Each carrier of a tray lift hangs on its chains by links that swivel on a steel pin. This bush sits between link and pin.

Datum: the link's inner face.
- Link: 42 mm thick, bore 30 mm.
- Pin: 24.97 mm, alloy steel.
- A ball bearing's inner ring sits on the same pin, 13.4 mm before the datum. The gap between ring and link must be held.
- Radial load: up to 280 N.
- At the top of the loop the ring pushes the link outward with 730 N, and the link tips on the pin with about 38 N m.
- The link makes one turn on the pin every 35 s.
- The air is damp, and oil comes only when the chains are oiled.
- 640 a year.

Slow swivelling with little oil calls for a plain bearing that doesn't seize on steel. Phosphor bronze does that and doesn't rust.

The body is 30.05 mm in diameter and presses into the 30 mm bore over the link's full 42 mm. Pressing closes the inside by about 0.04 mm, so it is turned to 25.07 mm and ends with some 0.06 mm of play on the pin.

A 33 mm collar, 13.3 mm long, fills the gap to the bearing with 0.1 mm to spare. It passes on the 730 N and saves a loose spacer. The bore runs through the collar too, so the pin is held over 55.3 mm. Against tipping, the peak pressure is then 6 x 38,000 / (25 x 55.3²) = 3.0 MPa, which is low for bronze. The whole bush is turned in one clamping, with small chamfers to start the press fit.

The model, in build123d:

```python
"""Link bush. It stands on its collar: z = 0 is the end towards the ball bearing, and the link's inner face, the datum, lies at z = 13.3."""

from build123d import *

UP = (0, 0, 1)
RIGHT = (1, 0, 0)
PITCH = {5: 0.8, 6: 1, 8: 1.25, 10: 1, 12: 1.75, 14: 2, 16: 2, 18: 1}  # M10 x 1 and M18 x 1 are fine threads, the others coarse
LEAD_IN = 0.5
LINK_W = 42
BUSH, BUSH_BORE = ((33, 13.3), (30.05, LINK_W)), ((25.07, 13.3 + LINK_W),)  # the bore closes by 0.04 in the link


def length(steps):
    return sum(step for _, step in steps)


def at(x=0, y=0, z=0, axis=UP, x_dir=None):
    """A place whose Z is the axis; where that lies level, its Y points up."""
    return Plane((x, y, z), x_dir or (RIGHT if axis[2] else (-axis[1], axis[0], 0)), axis).location


def outline(points):
    """A face through (x, y), or (x, y, radius) at a round corner."""
    face = Face(Wire.make_polygon([p[:2] for p in points]))
    face = face if face.normal_at().Z > 0 else Face(Wire.make_polygon([p[:2] for p in points[::-1]]))
    for radius in sorted({p[2] for p in points if len(p) > 2}):
        spots = [Vector(p[:2]) for p in points if p[2:] == (radius,)]
        face = face.fillet_2d(radius, [v for v in face.vertices() if any((Vector(v) - s).length < 1e-4 for s in spots)])
    return face


def contour(steps, lead, nose=None):
    """(radius, z) along the steps of a turned piece, with a chamfer at each end; lead is negative in a bore, and nose a larger last chamfer."""
    points, z = [], 0
    for d, step in steps:
        points += [(d / 2, z), (d / 2, z := z + step)]
    first, last, nose = points[0][0], points[-1][0], nose or lead
    return [(first - lead, 0), (first, abs(lead)), *points[1:-1], (last, z - abs(nose)), (last - nose, z)] if lead else points


def half_section(outside, inside=(), lead=LEAD_IN, nose=None):
    bore = contour(inside, -lead) if inside else [(0, 0), (0, length(outside))]
    return Plane.XZ * outline([*contour(outside, lead, nose), *bore[::-1]])


def drill(holes):
    """Cuts the holes in the piece being built; a blind tapped hole ends in its core drill's point."""
    tools = []
    for h in holes:
        core = round(h.d - PITCH[h.d] + 0.01, 1) / 2 if 0 < h.thread < h.depth else 0
        end = [(h.d / 2, h.thread), (core, h.thread), (core, h.depth), (0, h.depth + 0.6 * core)] if core else [(h.d / 2, h.depth), (0, h.depth)]
        tools.append(at(*h.at, h.along) * Solid.revolve(Plane.XZ * outline([(0, 0), (h.d / 2, 0), *end]), 360, Axis.Z))
    for tool in tools:
        add(tool, mode=Mode.SUBTRACT)


outside = BUSH
inside = BUSH_BORE
holes = ()
nose = None

with BuildPart() as piece:
    revolve(half_section(outside, inside, nose=nose), Axis.Z)
    drill(holes)

result = piece.part
```
